- Carries two swinging blades on a small drone's rotor shaft.
- Datum: shaft axis and the top face of the upper bush, which is bronze, 4 mm across. The plastic housing round it lies only 0.1 mm lower. At rest the hub sits on the bush; in flight it runs 0.1 mm above it.
- Shaft: seat of 1.35 mm from 0.6 to 8.0 mm up, knurled from 1.4 to 6.6 mm; below the seat, 1.47 mm.
- Blades: eyes 6.8 mm across and 2.3 mm thick, bore 3.25 mm, centred 7 mm to each side of the axis. They must swing freely.
- A cap closes the eyes from above, with its underside 7.05 mm up. Over each pivot it has a 1.6 mm hole, with 0.9 mm of material under the head of a 1.4 x 4 mm tapping screw.
- At 7,200 rpm each blade pulls outward with about 8 N. Torque 8 mN·m, lift 0.4 N.
- 1.2 million are needed a year.

I choose PA6, because the hub has to hold a press fit and two small screws for life without cracking, and mould it in one piece.

A plate 1.2 mm thick carries two 3 mm posts, 14 mm apart. They are 2.6 mm high, which leaves a 2.3 mm eye 0.3 mm of float. The cap rests on the posts and on a 4.4 mm column in the middle, so tightening its screws can't pinch the blades. Each post is cored for its screw to a depth of 3.8 mm, and a small boss under the plate closes the hole. The blade's 8 N over the post's 6 mm² is only 1.3 MPa in shear.

The bore, 1.32 mm, runs the full 7 mm through neck and column, for the longest grip on the knurl. A large chamfer cuts the neck's lower face down to 3.8 mm across, so at rest it touches only the bronze bush and not the plastic housing.

The model, in CadQuery:

```python
"""Rotor hub.

The origin lies on the shaft axis at the neck's lower face, 0.05 mm above the upper bush when the float is halved.
BUSH_Z, HUB_Z and CAP_Z count from the underside of the drone's arm, 12.4 mm below the top of that bush.
"""

from math import radians, tan
import cadquery as cq

DRAFT = 1.0
LEAST_DRAFT = 0.6
KNURL_TIGHT = 0.03  # on the diameter, before the knurl is raised
SIDES = (1, -1)  # left, right
SMALL_PILOT = 1.1
SMALL_LENGTH = 4
BUSH_L = 2
BUSH_Z = (4.4, 10.4)
END_FLOAT = 0.1  # of the shaft, between gear and hub
SEAT_D = 1.35
HUB_Z = BUSH_Z[1] + BUSH_L + END_FLOAT / 2
HUB_NECK_D = 6.4
HUB_NECK_H = 3.2
HUB_W = 7.2
HUB_PLATE = 1.2
HUB_GAP = 2.6
PIVOT_R = 7
PIVOT_D = 3
CAP_Z = HUB_Z + HUB_NECK_H + HUB_PLATE + HUB_GAP


def slope(angle):
    return tan(radians(angle))


def peg(d, z0, z1, draft, at=(0, 0)):
    """A round boss or core pin of diameter d at z0, narrowing by the draft toward z1."""
    height = abs(z1 - z0)
    return cq.Workplane(
        obj=cq.Solid.makeCone(
            d / 2,
            d / 2 - height * slope(draft),
            height,
            cq.Vector(*at, z0),
            cq.Vector(0, 0, 1 if z1 > z0 else -1),
        )
    )


PIVOTS = [(s * PIVOT_R, 0) for s in SIDES]


def make_rotor_hub():
    plate, top = HUB_NECK_H + HUB_PLATE, CAP_Z - HUB_Z
    hub = (
        cq.Workplane("XY", origin=(0, 0, HUB_NECK_H))
        .slot2D(2 * PIVOT_R + HUB_W, HUB_W)
        .extrude(HUB_PLATE)
        .union(peg(HUB_NECK_D, HUB_NECK_H, 0, 2))
        .faces("<Z")
        .edges()
        .chamfer(1.2)
        .union(peg(4.4, plate, top, DRAFT))
    )
    posts = (
        cq.Workplane("XY", origin=(0, 0, plate))
        .pushPoints(PIVOTS)
        .circle(PIVOT_D / 2)
        .extrude(top - plate)
    )
    hub = hub.union(posts)
    for at in PIVOTS:
        hub = hub.union(peg(PIVOT_D + 0.6, HUB_NECK_H, HUB_NECK_H - 0.8, 10, at))
        hub = hub.cut(peg(SMALL_PILOT + 0.04, top, top - SMALL_LENGTH + 0.2, LEAST_DRAFT, at))

    bore = cq.Workplane("XY").circle((SEAT_D - KNURL_TIGHT) / 2).extrude(top)
    return (
        hub.cut(bore)
        .faces("<Z")
        .edges(cq.selectors.RadiusNthSelector(0))
        .chamfer(0.5)
    )


result = make_rotor_hub()
```
